The slider joins a ball nut, two rows of guide balls and a load table. Datum: screw axis, slider's middle; 300 a year.

- Nut: 28 mm body, 47 long; flange 36 square, 10 thick, four M5 on a 38 circle; screw 16.
- Balls: 4 mm, rows at y ±21, z −23, touching at 45° up and down. They return at y ±13.
- Moulded caps turn the balls at each end, on M3 screws at y ±4.5 with 5 mm locating sleeves.
- Housing: 43 wide inside, floor z −30.5, mouth 38 wide, top z 22.
- Table seat at z 23: M5 at x ±14, y ±13; 4 mm dowels at x ±14. Rollers, 8 mm, turn at x ±27, z 27.5.
- Grease enters at x −5 from above, for nut and balls.
- Load: 2,030 N thrust, 75 N m pitch, 30 kg sitting 50 mm off centre.

Balls run straight on this piece, so it is 100Cr6: milled soft from six sides, induction hardened only along the rows, then ground in grooves and table seat. The rest stays soft enough for its threads.

The pitch moment sets the length. At 80 mm each row is 77 long and keeps about 16 balls fully under load. The grooves are Gothic arches of R2.16 with a relief at the root. Their ends open by 0.25 and blend out about 5 mm in, so balls enter load gradually. Straight 4.4 bores bring them back.

The base is 41 wide, 1 mm clear of the housing each side. Above it a 36 wide tower passes the mouth and leaves 4 mm of wall beside the nut. The drive end is cut back 10 mm for the nut's flange. Only the middle 41 mm rises to the table; the ends stop at z 18.5, well under the rollers. One 4 mm drilling and a 2 mm cross hole spread the grease.

CAD program (build123d, mm):

```python
"""Slider. About the screw's axis."""

import math
from build123d import *

AXIS_Z = 41  # the screw's axis above the housing's foot, from which the other heights here are also measured
LEAD_IN = 0.5
PITCH = {3: 0.5, 4: 0.7, 5: 0.8, 6: 1}
TAP_DRILL = {3: 2.5, 4: 3.3, 5: 4.2, 6: 5}
DRILL_POINT = 140
DOWEL_D = 4
DOWEL_DEPTH = 5.5
DOWEL_SEAT = 3.98  # the hole that it is pressed into
DOWEL_LEAD_IN = 0.3
BODY_H = 63
BALL_D = 4
BALL_Z = 18
LOAD_Y, RETURN_Y, RETURN_D = 21, 13, 4.4
ARCH_R, CONTACT_ANGLE = 0.54 * BALL_D, 45  # Gothic arch
ROOT_W = 1.5
SLIDER_ROOT = 2.4
CROWN = [(0, 0.25), (1.5, 0.02), (9, -0.02)]  # ends of the slider's grooves: distance from the mouth, room round the ball
SLIDER_L, SLIDER_W, SLIDER_Z = 80, 41, (11.5, 26)
HOUSING_W, HOUSING_TOP, SEAT_L = 36, 59.5, 41
CAP_SEAT_DEPTH, CAP_SEAT_H = 1.5, 7.3
ROW_L = SLIDER_L - 2 * CAP_SEAT_DEPTH
RETURN_SCREW_Y, RETURN_TAP_DEPTH = 4.5, 10.5
SLEEVE_HOLE_D = 5.05
SLEEVE_SEAT = 2
GREASE_X, GREASE_D, GREASE_CROSS_D = -5, 4, 2
NUT_D = 28
NUT_FLANGE_T = 10
NUT_PCD = 38
NUT_TAP_DEPTH = 8
NUT_SEAT_X = NUT_FLANGE_T - SLIDER_L / 2
NUT_SEAT_DEPTH, NUT_STEP_Z, SCREW_WAY_D = 48, 22.7, 20
TABLE_Z = 64
TABLE_SCREW_X = 14
TABLE_SCREW_Y = 13
TABLE_TAP_DEPTH = 8.5
TABLE_SCREWS = [(sx * TABLE_SCREW_X, sy * TABLE_SCREW_Y) for sx in (-1, 1) for sy in (-1, 1)]
XP = (1, 0, 0)
XN = (-1, 0, 0)
YP = (0, 1, 0)
ZN = (0, 0, -1)


def facing(at, way):
    """A place whose z points along way."""
    return Location(Plane(origin=at, z_dir=way))


def both_sides(half):
    """A symmetric outline from the corners of its right half, bottom to top."""
    return half + [(-c[0], *c[1:]) for c in half[::-1]]


def on_circle(pcd):
    """Four places at 45 degrees on a bolt circle."""
    a = pcd / 2 * math.cos(math.radians(45))
    return [(su * a, sv * a) for su in (-1, 1) for sv in (-1, 1)]


def bore(places, way, d, depth, lead_in=0, point=False):
    """Holes that go in along way, flat at the bottom or with the drill's point."""
    tip = d / 2 / math.tan(math.radians(DRILL_POINT / 2)) if point else 0
    mouth = [(d / 2 + lead_in, 0), (d / 2, lead_in)] if lead_in else [(d / 2, 0)]
    with BuildPart(mode=Mode.PRIVATE) as cutter:
        with BuildSketch(Plane.XZ):
            Polygon((0, 0), *mouth, (d / 2, depth), (0, depth + tip), align=None)
        revolve(axis=Axis.Z)
    with Locations(*[facing(at, way) for at in places]):
        add(cutter.part, mode=Mode.SUBTRACT)


def tap_drill_depth(m, depth):
    return depth + 3 * PITCH[m]


def tapped(places, way, m, depth):
    bore(places, way, TAP_DRILL[m], tap_drill_depth(m, depth), point=True)
    bore(places, way, m, depth)


def dowel_holes(places, way, d=DOWEL_D, depth=DOWEL_DEPTH):
    bore(places, way, round(d - 0.2, 1), depth + 0.6, point=True)
    bore(places, way, d, depth, lead_in=DOWEL_LEAD_IN)


def gothic_arch(root):
    """Section of a ball groove about the ball's centre: each flank is an arc that touches the ball at the contact angle, and a relief parts them."""
    with BuildSketch() as arch:
        Circle(ARCH_R)
        for k in range(4):
            with PolarLocations(ARCH_R - BALL_D / 2, 1, CONTACT_ANGLE + 90 * k):
                Circle(ARCH_R, mode=Mode.INTERSECT)
        SlotOverall(2 * root, ROOT_W)
    return arch.sketch


def flare(places, way, profile):
    """Eases the mouths of ball grooves, so that the balls come under load by degrees."""
    with BuildPart(mode=Mode.PRIVATE) as cutter:
        with BuildSketch(Plane.XZ):
            Polygon((0, 0), *[(BALL_D / 2 + room, depth) for depth, room in profile], (0, profile[-1][0]), align=None)
        revolve(axis=Axis.Z)
    with Locations(*[facing(at, way) for at in places]):
        add(cutter.part, mode=Mode.SUBTRACT)


bottom, shoulder = (z - AXIS_Z for z in SLIDER_Z)
top, row, end = TABLE_Z - AXIS_Z, BALL_Z - AXIS_Z, SLIDER_L / 2
with BuildPart() as slider:
    with BuildSketch(Plane.YZ):
        Polygon(*both_sides([(SLIDER_W / 2, bottom), (SLIDER_W / 2, shoulder), (HOUSING_W / 2, shoulder), (HOUSING_W / 2, top)]), align=None)
        with Locations((-LOAD_Y, row), (LOAD_Y, row)):
            add(gothic_arch(SLIDER_ROOT), mode=Mode.SUBTRACT)
        with Locations((-RETURN_Y, row), (RETURN_Y, row)):
            Circle(RETURN_D / 2, mode=Mode.SUBTRACT)
    extrude(amount=end, both=True)
    with BuildSketch(Plane.XZ):
        with Locations((-end, HOUSING_TOP - AXIS_Z), (end, HOUSING_TOP - AXIS_Z)):  # only the table's seat rises above the body
            Rectangle(SLIDER_L - SEAT_L, BODY_H, align=(Align.CENTER, Align.MIN))
        with Locations((-end, NUT_STEP_Z - AXIS_Z)):  # step for the nut's flange
            Rectangle(2 * NUT_FLANGE_T, BODY_H, align=(Align.CENTER, Align.MIN))
        with Locations((-end, row), (end, row)):  # seats of the return caps
            Rectangle(2 * CAP_SEAT_DEPTH, CAP_SEAT_H)
    extrude(amount=SLIDER_W, both=True, mode=Mode.SUBTRACT)
    bore([(NUT_SEAT_X, 0, 0)], XP, NUT_D, NUT_SEAT_DEPTH, lead_in=LEAD_IN)
    bore([(end, 0, 0)], XN, SCREW_WAY_D, SLIDER_L)
    tapped([(NUT_SEAT_X, y, z) for y, z in on_circle(NUT_PCD)], XP, 5, NUT_TAP_DEPTH)
    for x, way in ((-ROW_L / 2, XP), (ROW_L / 2, XN)):
        flare([(x, s * LOAD_Y, row) for s in (-1, 1)], way, CROWN)
        tapped([(x, s * RETURN_SCREW_Y, row) for s in (-1, 1)], way, 3, RETURN_TAP_DEPTH)
        bore([(x, s * RETURN_SCREW_Y, row) for s in (-1, 1)], way, SLEEVE_HOLE_D, SLEEVE_SEAT)
    tapped([(x, y, top) for x, y in TABLE_SCREWS], ZN, 5, TABLE_TAP_DEPTH)
    dowel_holes([(s * TABLE_SCREW_X, 0, top) for s in (-1, 1)], ZN, DOWEL_SEAT)
    bore([(GREASE_X, 0, top)], ZN, GREASE_D, TABLE_Z - BALL_Z, point=True)  # grease to the nut
    bore([(GREASE_X, -SLIDER_W / 2, row)], YP, GREASE_CROSS_D, SLIDER_W)  # and on into both return bores and the roots of the grooves

result = slider.part
```
